- Holds a portable drum mixer on a vessel's rim, or on a 6 mm plate above a closed drum. One person carries the mixer, so weight counts.
- Datum: the centre of a 64 mm ball, cut to a slice 31 mm wide, on the mixer's arm. It rests in this part, swivels all round and tilts from −6° to 30°.
- An M10 stud on the vertical axis, ending 53 mm below the datum, pulls the ball down with 12.5 kN.
- The rim's top lies 70 mm below the datum and one face 21 mm to the side. Rims are up to 40 mm thick.
- A horizontal M10 screw, 109 mm below the datum, presses on the rim through a pad 9 mm long. A hand's 10 N·m gives 5 kN dry and 7.5 kN oiled.
- The plate hangs on two rods 127 mm below the datum. Their welds leave 51 mm between them. Toward the jaw the plate's top edge is bevelled, 5 mm across and 8.7 mm down, to clear a 10 mm radius at the jaw's root; its top lies 71.3 mm below the datum.
- Wet surroundings. 1,000 a year.

The part is a C-frame with a ball socket on top. I cast it in A356-T6, since iron would weigh 2.7 times as much. It is sand cast: a pressure die at some $30,000 would add $30 to each clamp of the first year.

The screw's boss starts 54.5 mm from the jaw. Less the 9 mm pad, that opens to 45.5 mm, enough for a 40 mm rim. A square-edged rim stops on the radius at the jaw's root, up to 10 mm short of the ledge; the screw then still presses 29 mm below the rim's top.

The screw bends the frame most around the throat. There the web is 38 mm thick, and it thins toward the screw. The jaw has a crowned back and a 10 mm radius at its root, and narrows to about 46 mm at the foot to pass between the rods' welds. I estimate 76 N/mm² with a dry screw and 116 with an oiled one, against a yield of 165. This is still to be tested.

The stud has about 20 mm of thread in the aluminium: 12,500/(π × 10 × 20) = 20 N/mm². Socket, jaw, ledge and boss ends are milled.

The model, in build123d:

```python
"""Clamp. Sand-cast C-clamp with the ball's socket on top."""

from math import radians, tan
from build123d import *

DRAFT = 1.5
STOCK = 2
LEAN = tan(radians(DRAFT))
LEAD_IN = 0.3                           # chamfer at the mouth of tapped and reamed holes
M10 = (10, 1.5)
BALL_R = 32
SOCKET_D, SOCKET_TOP, SOCKET_RIM, SOCKET_FOOT = 70, -20, 7.5, -48
DISH = [(31, SOCKET_TOP), (21, SOCKET_TOP - 4)]  # r, z: the slope from the rim down to the ball's seat
JAW_FACE, JAW_T, JAW_END, JAW_STOCK = -21, 10, -134, 2.5
JAW_ROOT_R = 10                         # between jaw and ledge
JAW_ROWS = [(-25, 26, 1.5), (-45, 46, 7), (-70, 62, 12), (-100, 59, 9.5), (JAW_END - 1, 46, 3.5)]
LEDGE_TOP, THROAT, LEDGE_END, LEDGE_W, LEDGE_STOCK = -56, -70, 2, 56, 5
WEB_T, RIB_T, RIB_END_T, RIB_CROWN_Z = 38, 26, 17, -64  # web and outer rib at their thickest; both at the screw; where they are thickest
LEG_T = 7.5                             # the leg's flange
LEG_ROWS = [(-25, 25, 32), (-50, 32, 45), (-76, 38.5, 44), (-108, 42, 23)]
RIB_KNEE, ARCH_X, ARCH_R = (57, -78, 20), 34, 30
SCREW_Z, LEG_BOSS_D, LEG_BOSS_FROM, LEG_BOSS_TO = -109, 25, 33.5, 53.5
LIMB_BLEND, BOSS_BLEND, RIB_BLEND, EDGE_R = 5, 3, 2.5, 2
JAW_CUT, BOSS_CUT = 30, SCREW_Z + LEG_BOSS_D / 2 + 1  # how far the cutter goes along the throat, and up the leg
STUD_MOUTH, STUD_HOLE = -31.5, (M10[0], 24, 8.5, 28.5, LEAD_IN)  # thread, its depth, tap drill, its depth
SCREW_HOLE = (M10[0], LEG_BOSS_TO - LEG_BOSS_FROM + 4, 8.5, LEG_BOSS_TO - LEG_BOSS_FROM + 7, LEAD_IN)
DOWN = (Align.CENTER, Align.CENTER, Align.MAX)


def outline(points, plane=Plane.XZ):
    """A face through (u, v) or (u, v, corner radius); on XZ it is a half section to revolve about Z."""
    face = Face(Wire.make_polygon([p[:2] for p in points]))
    for u, v, r in (p for p in points if len(p) == 3):
        face = face.fillet_2d(r, [face.vertices().sort_by_distance((u, v, 0))[0]])
    return plane * (face if face.normal_at().Z > 0 else -face)


def tapered(face, height, angle):
    """The face drawn up along its normal, with draft on its sides."""
    return Solid.extrude_taper(face, face.normal_at() * height, angle)


def creases(half):
    """The edges of half a casting that are still sharp, but for those on its parting, y = 0."""
    beside = {}
    for face in half.faces():
        for edge in face.edges():
            beside.setdefault(edge, []).append(face.normal_at(edge @ 0.5))
    return ShapeList(edge for edge, normals in beside.items() if abs((edge @ 0.5).Y) > 0.01 and normals[0].get_angle(normals[-1]) > 8)


def blind_hole(d, depth, core=None, core_depth=None, lead_in=0):
    """A drilled hole down from z = 0 with its point; with core, a thread or reamed length of d and the drilled hole below it."""
    r, end = (core or d) / 2, core_depth or depth
    mouth = [(d / 2 + lead_in, 0)] if lead_in else []
    steps = [(d / 2, -depth), (r, -depth)] if core else []
    return Solid.revolve(outline([(0, 0), *mouth, (d / 2, -lead_in), *steps, (r, -end), (0, -end - 0.6 * r)]), 360, Axis.Z)


def limb_section(z, back, front, width, crown=0):
    """Across the jaw or the leg, with draft toward -y; the back may be crowned."""
    half, lean = width / 2, width / 2 * LEAN
    with BuildSketch(Plane.XY.offset(z), mode=Mode.PRIVATE) as section:
        with BuildLine():
            edge = ThreePointArc((back, -half), (back - crown, 0), (back, half)) if crown else Line((back + lean, -half), (back - lean, half))
            Polyline(edge @ 1, (front + lean, half), (front - lean, -half), edge @ 0)
        make_face()
        fillet(section.vertices(), 2.5)
    return section.sketch


def half_rib(side_view, thickness, edge_r=EDGE_R, within=None):
    """A rib from the parting toward -y, with draft and a rounded edge; within is a solid that thins it."""
    rib = tapered(outline(side_view), thickness / 2, 2 * DRAFT)
    if within:
        rib = (rib & within).solid()
    return rib.fillet(edge_r, min(rib.faces(), key=lambda face: face.normal_at().Y).edges())


def cheek(thickness):
    """The crowned side of a rib that is thickest over the throat, where it is bent most, and thins toward the screw."""
    rise = (thickness - RIB_END_T) / 2
    r = ((RIB_CROWN_Z - SCREW_Z) ** 2 + rise ** 2) / (2 * rise)
    return Solid.make_cylinder(r, 2 * SOCKET_D, Plane((-SOCKET_D, r - thickness / 2, RIB_CROWN_Z), x_dir=(0, 1, 0), z_dir=(1, 0, 0)))


def clamp_casting():
    """Parted on y = 0: socket bowl, fixed jaw with a ledge that rests on the drum's rim, ribbed screw leg."""
    rim, rim_foot, top = SOCKET_D / 2, SOCKET_TOP - SOCKET_RIM, SOCKET_TOP + STOCK + 0.5
    boss, in_jaw, in_leg = LEG_BOSS_D / 2, JAW_FACE - JAW_T / 2, [(x, z) for z, x, _ in LEG_ROWS]
    with BuildPart() as casting:
        # Socket bowl
        with BuildSketch(Plane.YZ):
            with BuildLine():
                under = SagittaArc((rim - 1, rim_foot - 3), (4, SOCKET_FOOT), 2)
                lip = Spline((rim, rim_foot), under @ 0, tangents=[(0, -1), under % 0])
                Polyline(under @ 1, (0, SOCKET_FOOT), (0, top), (rim, top), lip @ 0)
            make_face()
        revolve()
        # Fixed jaw, screw leg and its boss
        loft([limb_section(z, JAW_FACE - JAW_T, JAW_FACE + JAW_STOCK, width, crown) for z, width, crown in JAW_ROWS])
        fillet(casting.edges(Select.NEW), LIMB_BLEND)
        loft([limb_section(z, x - LEG_T / 2, x + LEG_T / 2, width) for z, x, width in LEG_ROWS])
        fillet(casting.edges(Select.NEW), LIMB_BLEND)
        near, far = LEG_BOSS_FROM - STOCK, LEG_BOSS_TO + STOCK
        revolve(outline([(near, 0), (near + 0.5, boss, BOSS_BLEND), (far - 0.5, boss, BOSS_BLEND), (far, 0)], Plane.XY.offset(SCREW_Z)), Axis((0, 0, SCREW_Z), (1, 0, 0)))
        fillet(casting.edges(Select.NEW), BOSS_BLEND)
        # One half, with draft on the jaw's end
        split(bisect_by=Plane.XZ)
        split(bisect_by=Plane((0, 0, JAW_END), z_dir=(0, LEAN, 1)))
        fillet(creases(casting.part), EDGE_R)
        # Web over the throat and down to the boss, outer rib, ledge
        add(half_rib([(in_jaw, rim_foot - 2), *in_leg, (ARCH_X, SCREW_Z), (ARCH_X, THROAT + 0.5, ARCH_R), (in_jaw, THROAT + 0.5)], 1.5 * WEB_T, within=cheek(WEB_T)))
        fillet(creases(casting.part), RIB_BLEND)
        add(half_rib([*in_leg[::-1], RIB_KNEE, (LEG_BOSS_TO - 0.5, SCREW_Z)], 1.5 * WEB_T, within=cheek(RIB_T)))
        fillet(creases(casting.part), RIB_BLEND)
        add(half_rib([(in_jaw, LEDGE_TOP), (LEDGE_END + 1, LEDGE_TOP, 3.5), (LEDGE_END + 1, THROAT - LEDGE_STOCK, 3.5), (in_jaw, THROAT - LEDGE_STOCK)], LEDGE_W, 1))
        fillet(creases(casting.part), EDGE_R)
        split(bisect_by=Plane.XY.offset(rim_foot), keep=Keep.BOTTOM)
        scale(by=(1, -1, 1), about=(0, 0, 0), mode=Mode.ADD)  # the other half
        # Rim, with draft on its top
        revolve(outline([(0, rim_foot), (rim, rim_foot), (rim, top, 4.5), (0, top)]), Axis.Z)
        for side in (1, -1):
            split(bisect_by=Plane((0, 0, top - 0.1), z_dir=(0, side * LEAN, -1)))
    return casting.part


with BuildPart() as clamp:
    add(clamp_casting())
    # Rim, dish and ball seat; the stud's hole
    revolve(outline([(0, 0), (SOCKET_D, 0), (SOCKET_D, SOCKET_TOP), *DISH, (0, DISH[1][1])]), Axis.Z, mode=Mode.SUBTRACT)
    Sphere(BALL_R, mode=Mode.SUBTRACT)
    with Locations((0, 0, STUD_MOUTH)):
        add(blind_hole(*STUD_HOLE), mode=Mode.SUBTRACT)
    # Jaw and ledge are milled, and so are the ends of the screw's boss
    extrude(outline([(JAW_FACE, THROAT, JAW_ROOT_R), (JAW_FACE + JAW_CUT, THROAT), (JAW_FACE + JAW_CUT, JAW_END - 1), (JAW_FACE, JAW_END - 1)]), amount=SOCKET_D / 2, both=True, mode=Mode.SUBTRACT)
    with Locations((LEG_BOSS_FROM - 5, 0, BOSS_CUT), (LEG_BOSS_TO + 5, 0, BOSS_CUT)):
        Box(10, SOCKET_D, 2 * LEG_BOSS_D, align=DOWN, mode=Mode.SUBTRACT)
    with Locations(Pos(LEG_BOSS_TO, 0, SCREW_Z) * Rot(0, 90, 0)):
        add(blind_hole(*SCREW_HOLE), mode=Mode.SUBTRACT)

result = clamp.part
```
